Two of these plates, one on each side, join the two parallelogram sections of a lamp's arm at the elbow. Positions are (x, y) in mm from the inner section's lower pivot, with x toward the column and y up.

- Inner section's pivots: (0, 0) and (13, 34.5).
- Outer section's pivots: (-14.5, 0) and (-29, 34.5).
- All four are M4 screws, tightened to give the joints some drag.
- A 5 mm pin at (-14.5, 34.5) passes through both plates and takes the outer section's spring struts, up to 145 N on each side.
- The inner upper bar pulls with up to 500 N at (13, 34.5) and the outer one with up to 600 N at (-29, 34.5), each shared by the pair. The 600 N come at the top of the outer section's travel, where its bars rise at 52° away from the column.
- The plates' inner faces are 12 mm apart.
- Indoors, in plain view; 40,000 a year.

Every joint lies in one plane, so a flat plate does the job, and the same plate fits either side. It is 2 mm S355 sheet. One stroke of a compound die pierces and blanks it, which keeps the hole spacing constant from plate to plate; the parallelogram depends on that. It is then tumbled and powder coated.

The outline is a 12 mm deep strip along the top for the two upper pivots and the strut pin, on a slanting leg that widens at its foot for the lower pivots. The metal beside each hole is at least 3.3 mm wide, more than the sheet's thickness.

The leg is about 20 mm wide where a sixth hole takes a tie screw between the plates. Half of 500 N, acting at most 25 mm from that hole, and half of 600 N, acting 9 mm from it, give no more than 9 N m and about 75 MPa, against 355. The strip is worked harder where it leaves the leg, at x = -5. Half of 600 N, rising at 52°, lifts its end with 236 N at 24 mm, and a strut adds up to 145 N at 9.5 mm: 7 N m on a section of 12 x 2 mm, or up to about 155 MPa with the direct pull, still less than half of 355. The pivot holes are 4.3 mm and the pin's hole is 5.2.

The part in OpenSCAD (millimetres):

```openscad
// Elbow plate.

$fn = 96;

ARM_T = 2;
PIVOT_HOLE = 4.3;
RISE = 34.5;
INNER_SKEW = 13;
OUTER_SKEW = -14.5;
ELBOW_STEP = -14.5;
TIE_AT = [-1, 14];
ELBOW_OUTLINE = [
    [18.5, 40.5, 5], [-34.5, 40.5, 5], [-34.5, 28.5, 5], [-5, 28.5, 2], [-12.5, 6, 2],
    [-20, 5, 4], [-20, -5.5, 5], [4.5, -5.5, 5], [15, 27, 2], [18.5, 30, 3]
];
STRUT_PIN_D = 5;
eps = 0.01;

function xy(c) = [c[0], c[1]];
function unit(v) = v / norm(v);

// The arc that rounds corner p between its neighbours a and b.
function corner_arc(a, p, b, r) =
    let (
        u = unit(a - p),
        v = unit(b - p),
        half = acos(u * v) / 2,
        bisector = unit(u + v),
        centre = p + bisector * r / sin(half),
        middle = atan2(-bisector[1], -bisector[0]),
        turn = sign(u[1] * v[0] - u[0] * v[1]),
        sweep = turn * (90 - half),
        steps = ceil(abs(sweep) * $fn / 180)
    )
    [for (i = [0 : steps])
        let (angle = middle + sweep * (2 * i / steps - 1))
        centre + r * [cos(angle), sin(angle)]];

// A plate from corners (x, y, radius).
module outlined_plate(corners, thickness) {
    n = len(corners);
    linear_extrude(thickness)
        polygon([
            for (i = [0 : n - 1])
                each corner_arc(
                    xy(corners[(i + n - 1) % n]),
                    xy(corners[i]),
                    xy(corners[(i + 1) % n]),
                    corners[i][2]
                )
        ]);
}

module hole(at, d) {
    translate([at[0], at[1], -eps])
        cylinder(d = d, h = ARM_T + 2 * eps);
}

ELBOW_PIVOTS = [[0, 0], [INNER_SKEW, RISE], [ELBOW_STEP, 0], [ELBOW_STEP + OUTER_SKEW, RISE]];

module plate() {
    difference() {
        outlined_plate(ELBOW_OUTLINE, ARM_T);
        for (at = concat(ELBOW_PIVOTS, [TIE_AT]))
            hole(at, PIVOT_HOLE);
        hole([ELBOW_STEP, RISE], STRUT_PIN_D + 0.2);
    }
}

plate();
```
